- Takes the torque of a robot joint's gear to the next piece of the arm: 56 N m at peak, up to 100 N m in a sudden stop.
- Datum: the joint's axis, and face A, on which the gear's output ring sits. Depths run from A, away from the gear.
- Gear ring: 70 mm outside, 7.5 mm thick; eight M3 × 25 screws on a 62 mm circle pass through it into a bearing ring with 9 mm of thread.
- Ball bearing 24 mm outside, 5 mm wide, level with A. It must slide, with a spring washer 0.8 mm high behind it.
- Next piece: an 80 mm socket, mouth at 2 mm, ledge at 12.5 mm. Eight radial M4 screws at 7 mm reach 6.3 mm in, midway between the M3 screws.
- A 10.05 mm tube is pressed in on the axis.
- On every second piece, a cable clip with an M2.5 screw sits on the far face, 18 mm out on the line from the axis to an M3 screw. The clip's screw stands 5.5 mm to the side of that line and reaches 4 mm in.
- 5,000 a year.

Nearly every fit here is round and on one axis, so the piece is turned from 6061-T6 bar, and gear, bearing and socket stay true to each other. Aluminium saves weight out on the arm and takes the threads.

The outside is 79.96 mm, a sliding fit in the socket, and its end meets the ledge 12.5 mm from face A. On the gear side a rim 1.5 mm high centres the ring in a 70.04 mm recess.

The bearing's seat is 24.02 mm, so its outer ring can slide, and 5.8 mm deep for bearing and spring. Below it a 10 mm bore takes the tube as a press fit.

The M3 heads sit in pockets 3.5 mm deep, 0.5 mm under the end face, so they can't keep the flange off the ledge. The radial M4 threads are 7.2 mm deep. At 100 N m each of the eight carries 100 / (0.04 × 8) = 310 N.

CAD program (build123d, mm):

```python
"""Large output flange. Face A is at z = -55.3, and depths from it run toward -z."""

import math
from dataclasses import dataclass
from build123d import *

CLEAR = {2: 2.4, 2.5: 2.9, 3: 3.4, 4: 4.5, 5: 5.5, 6: 6.6, 8: 9}
CAP_HEAD = {2: (3.8, 1.5), 2.5: (4.5, 2), 3: (5.5, 2.5), 4: (7, 3), 5: (8.5, 4), 6: (10, 5)}  # ISO 4762: head, key
SLIP = 0.04
TIGHT = 0.02
DRIVEN = 0.05
LEAD_IN = 0.4
SEAM_GAP = 2
BAND_T = 1.2
BEARING_PLATE_T = 1
SHAFT_D, SHAFT_BORE, CAM_BORE, PRESS = 15, 11, 16, 0.01  # ISO 286 fits m5 on the shaft and M6 in the housing
TUBE_D = 10
TUBE_BORE = 7
TUBE_THREAD = 9
TUBE_TOP = 19
TUBE_FLARE = 0.4
FRONT_BEARING, REAR_BEARING, BEARING_W = (SHAFT_D, 17.9, 24), (17, 19.9, 26), 5  # bore, land, outside; their rubber seals keep the gear's grease from the brake
FLOATING_SEAT = FRONT_BEARING[2] + 0.02
PRELOAD_ROOM = 0.8
STACK_TOP = -4
MAGNET_OVER = 2
STAR_Z = 1.7
STAR_T = 1
LINING_T = 0.5
CLUTCH_WASHER_T = 0.5
CLUTCH_FLATS = 14.1
WASHER_HIGH, SHIM_T, CIRCLIP_T, CIRCLIP_GROOVE = 1.2, 0.5, 1, 14.3
CLUTCH_Z, WAVE_Z = STAR_Z - LINING_T - CLUTCH_WASHER_T, STAR_Z + STAR_T + LINING_T + CLUTCH_WASHER_T
CIRCLIP_Z = WAVE_Z + WASHER_HIGH + SHIM_T
RING_W = 2.5
RING_SEAT_D = 14
MOTOR_RING_Z = 7.5
OUTPUT_RING_Z = 14.5
DECK_Z = 11
DECK_T = 3
LOWER_STANDOFF = 8
BOARD_Z = DECK_Z + DECK_T + LOWER_STANDOFF
BOARD_T = 1.6
BOARD_TOP = BOARD_Z + BOARD_T
SLIP_RING_SEAT, SLIP_RING_SPIGOT = 7.2, 5  # reamed into the small wire tube
SLIP_RING_FLOOR = TUBE_TOP - SLIP_RING_SPIGOT - 1
CAP_WALL = 2


@dataclass(frozen=True)
class Size:
    name: str
    r: float  # of barrel and branch
    out: float  # to the barrel's output end
    branch: float  # to the branch's end
    band: float  # width of the flat ring, and depth of a seam's socket
    spigot: float  # diameter at a seam
    seam: tuple  # screws: count, thread, length, distance from the seam
    rim: tuple  # the slanted rear rim: height on the axis, angle
    cap: tuple  # top, edge radius, length of the standoffs under it
    post_r: float  # of standoffs and cap screws
    gear: tuple  # diameters of flexspline, circular spline and output bearing
    gear_widths: tuple  # circular spline, output bearing, flexspline's flange
    gear_screws: tuple  # count, thread, length, radius
    out_screws: tuple  # the same, through the circular spline
    motor: tuple  # stator's diameter, stack, end winding, air gap's diameter, rotor's bore, slots
    clutch: tuple  # sheet, nested turns and force of the wave washer on the brake's linings
    arms: int  # of the brake star

    gear_z = property(lambda s: -s.out)
    bearing_z = property(lambda s: s.gear_z + s.gear_widths[0])
    plate_z = property(lambda s: s.gear_z + sum(s.gear_widths))
    web_z = property(lambda s: s.plate_z + BEARING_PLATE_T)
    seam_z = property(lambda s: -s.out - SEAM_GAP)
    flange_z = property(lambda s: s.seam_z - s.band)
    stator_r = property(lambda s: s.motor[0] / 2)
    stack_z = property(lambda s: STACK_TOP - s.motor[1])
    star_r = property(lambda s: s.stator_r + 1.5)
    brake_r = property(lambda s: s.stator_r + 4)
    board_r = property(lambda s: s.r - 3)
    flat_x = property(lambda s: s.r - 10.5)  # board and reader plate end here, and the wires rise beyond
    rim_low = property(lambda s: s.rim[0] - s.r * tan(s.rim[1]))
    cap_seat = property(lambda s: BOARD_TOP + s.cap[2] + CAP_WALL)


LARGE = Size("Large", 45, 55.3, 62.5, 10.5, 80, (8, 4, 10, 5), (30, 22), (58.5, 9, 28), 37,
             (51, 70, 84), (7.5, 18, 3), (12, 3, 30, 39), (8, 3, 25, 31), (60, 10, 4.5, 43, 33, 18), (0.2, 4, 105), 3)
MEDIUM = Size("Medium", 37.5, 45, 56.5, 8, 66, (8, 3, 8, 3.8), (25, 22), (55.5, 10, 25), 30.5,
              (43, 59, 71), (5, 11.5, 2), (6, 3, 20, 32.5), (8, 3, 16, 26), (50, 11, 4, 35, 26, 18), (0.2, 2, 53), 3)
SMALL = Size("Small", 32, 40.35, 43, 8, 56, (6, 3, 8, 3.8), (27, 13), (45.5, 6, 12), 25.5,
             (28, 41, 58), (5, 10, 2), (6, 2.5, 20, 26), (6, 2.5, 16, 17.7), (40, 8, 3.6, 25.5, 17, 12), (0.18, 1, 19), 2)
SIZES = (LARGE, MEDIUM, SMALL)
FLANGE_CLIP, FLANGE_CLIP_X, FLANGE_CLIP_TAP = (2.8, 2.5, 6, 5.5, 2.5), 18, 5  # the clip's cable, height over its seat, width, reach and screw; its distance from the axis; its thread's depth
UP = (Align.CENTER, Align.CENTER, Align.MIN)
DOWN = (Align.CENTER, Align.CENTER, Align.MAX)
CUT = Mode.SUBTRACT


def tan(angle):
    return math.tan(math.radians(angle))


def outline(corners, plane=Plane.XY):
    """A sketch through corners (u, v); a third number rounds that corner."""
    with BuildSketch(mode=Mode.PRIVATE) as sketch:
        with BuildLine():
            Polyline([c[:2] for c in corners], close=True)
        make_face()
        for u, v, radius in (c for c in corners if len(c) == 3):
            fillet(sketch.vertices().sort_by_distance((u, v, 0))[0], radius)
    return plane * sketch.sketch


def profile(*corners):
    """Half of a round piece's section: corners (radius, z)."""
    return outline(corners, Plane.XZ)


def circle_of(count, radius, z, first=0):
    return [Rot(0, 0, first + k * 360 / count) * Pos(radius, 0, z) for k in range(count)]


def radial(angle, radius, z):
    """A place on a cylinder, with its z pointing outward."""
    return Rot(0, 0, angle) * Pos(radius, 0, z) * Rot(0, 90, 0)


def seam_places(size, radius):
    """The screws of a seam whose mouth is at z = 0, with the socket below."""
    count, _, _, depth = size.seam
    return [radial((k + 0.5) * 360 / count, radius, -depth) for k in range(count)]


def out_places(size, z):
    return circle_of(size.out_screws[0], size.out_screws[3], z)


def out_screw_seat(size):
    return size.flange_z + size.out_screws[1] + 0.5


def out_screw_pocket(size):
    return CAP_HEAD[size.out_screws[1]][0] + 0.5


def seam_tap(size):
    """How deep a seam's screw needs its thread in the spigot."""
    return size.seam[2] - (size.r - BAND_T - size.spigot / 2) + 1


def output_flange_profile(size):
    r, low, face, pilot = (size.spigot - SLIP) / 2, size.flange_z, size.gear_z, (size.gear[1] + SLIP) / 2
    bore, seat = FLOATING_SEAT / 2, size.gear_z - BEARING_W - PRELOAD_ROOM
    return profile((TUBE_D / 2, low), (r - LEAD_IN, low), (r, low + LEAD_IN), (r, face + 1.5), (pilot + LEAD_IN, face + 1.5), (pilot, face + 1.5 - LEAD_IN),
                   (pilot, face), (bore + LEAD_IN, face), (bore, face - LEAD_IN), (bore, seat), (TUBE_D / 2, seat))


def flange_clip_place(size):
    """Under the flange of base and elbow a clip keeps the wires' twist from the plug pair in the seam."""
    return Pos(FLANGE_CLIP_X, 0, size.flange_z) * Rot(180, 0, 0)


def make_output_flange(size):
    with BuildPart() as flange:
        revolve(output_flange_profile(size), Axis.Z)
        with Locations(*out_places(size, out_screw_seat(size))):
            Cylinder(CLEAR[size.out_screws[1]] / 2, 15, align=UP, mode=CUT)
            Cylinder(out_screw_pocket(size) / 2, 5, align=DOWN, mode=CUT)
        with Locations((0, 0, size.seam_z)), Locations(*seam_places(size, size.spigot / 2)):
            Cylinder(size.seam[1] / 2, seam_tap(size), align=DOWN, mode=CUT)
        if size is not SMALL:
            with Locations(flange_clip_place(size) * Pos(0, -FLANGE_CLIP[3])):
                Cylinder(FLANGE_CLIP[4] / 2, FLANGE_CLIP_TAP, align=DOWN, mode=CUT)
    return flange.part


def wire_tube_profile(size):
    """Pressed into the output flange up to its collar; a nut clamps the encoder ring on its shoulder; both mouths are flared for the wires."""
    low, land, bore = size.flange_z, size.gear_z - BEARING_W - PRELOAD_ROOM, TUBE_BORE / 2
    seat, r, nose = (TUBE_D + DRIVEN) / 2, (TUBE_D - SLIP) / 2, (TUBE_THREAD - TIGHT) / 2
    throat = SLIP_RING_SEAT / 2 if size is SMALL else bore
    reamed = [(throat, SLIP_RING_FLOOR), (bore, SLIP_RING_FLOOR - throat + bore)] if size is SMALL else []
    return profile((bore + 2 * TUBE_FLARE, low - 1), (TUBE_D / 2 + 1, low - 1), (TUBE_D / 2 + 1, low), (seat, low), (seat, land), (r, land + 0.3),
                   (r, OUTPUT_RING_Z), (nose, OUTPUT_RING_Z), (nose, TUBE_TOP - 0.3), (nose - 0.3, TUBE_TOP),
                   (bore + TUBE_FLARE, TUBE_TOP), (throat, TUBE_TOP - (bore + TUBE_FLARE - throat) / tan(30)), *reamed, (bore, low - 1 + 2 * TUBE_FLARE / tan(30)))


def make_wire_tube(size):
    with BuildPart() as tube:
        revolve(wire_tube_profile(size), Axis.Z)
    return tube.part


def shaft_journals(size):
    """Diameter, start and end of the seats of front bearing, wave generator and rear bearing: each part passes the seats before its own."""
    steps = (size.gear_z - BEARING_W, size.gear_z + 1, size.web_z + 0.2, size.web_z + BEARING_W)
    return [(bore + PRESS, start, stop) for bore, start, stop in zip((FRONT_BEARING[0], CAM_BORE, REAR_BEARING[0]), steps, steps[1:])]


def motor_shaft_profile(size, groove=True, grinding=0):
    """Three stepped journals, collar, rotor seat, brake journal, encoder seat."""
    low, shoulder, rotor_z, top = size.gear_z - BEARING_W, size.web_z + BEARING_W, size.stack_z - MAGNET_OVER, MOTOR_RING_Z + RING_W
    r, seat, land, end = SHAFT_D / 2, (size.motor[4] - SLIP) / 2, REAR_BEARING[1] / 2 - 0.2, (RING_SEAT_D + TIGHT) / 2 + grinding
    journals = [corner for across, start, _ in shaft_journals(size) for corner in ((across / 2 + grinding - 0.5, start), (across / 2 + grinding, start + 0.5))]
    notch = [(r, CIRCLIP_Z - 0.1), (CIRCLIP_GROOVE / 2, CIRCLIP_Z - 0.1), (CIRCLIP_GROOVE / 2, CIRCLIP_Z + CIRCLIP_T), (r, CIRCLIP_Z + CIRCLIP_T)]
    return profile((SHAFT_BORE / 2, low), *journals, (journals[-1][0], shoulder), (land, shoulder), (land, rotor_z - 1.5),
                   (seat + 1.5, rotor_z - 1.5), (seat + 1.5, rotor_z), (seat, rotor_z), (seat, CLUTCH_Z - 0.3), (seat - 0.3, CLUTCH_Z), (r, CLUTCH_Z),
                   *(notch if groove else []), (r, MOTOR_RING_Z), (end, MOTOR_RING_Z), (end, top - 0.3), (end - 0.3, top), (SHAFT_BORE / 2, top))


def make_motor_shaft(size):
    with BuildPart() as shaft:
        revolve(motor_shaft_profile(size), Axis.Z)
        with Locations(*circle_of(2, CLUTCH_FLATS / 2, CLUTCH_Z)):
            Box(SHAFT_D, SHAFT_D, MOTOR_RING_Z, align=(Align.MIN, Align.CENTER, Align.MIN), mode=CUT)  # drive the clutch washers
    return shaft.part


def in_sizes(*makers):
    return [{size: make(size) for size in SIZES} for make in makers]


output_flange, wire_tube, motor_shaft = in_sizes(make_output_flange, make_wire_tube, make_motor_shaft)

result = output_flange[LARGE]
```
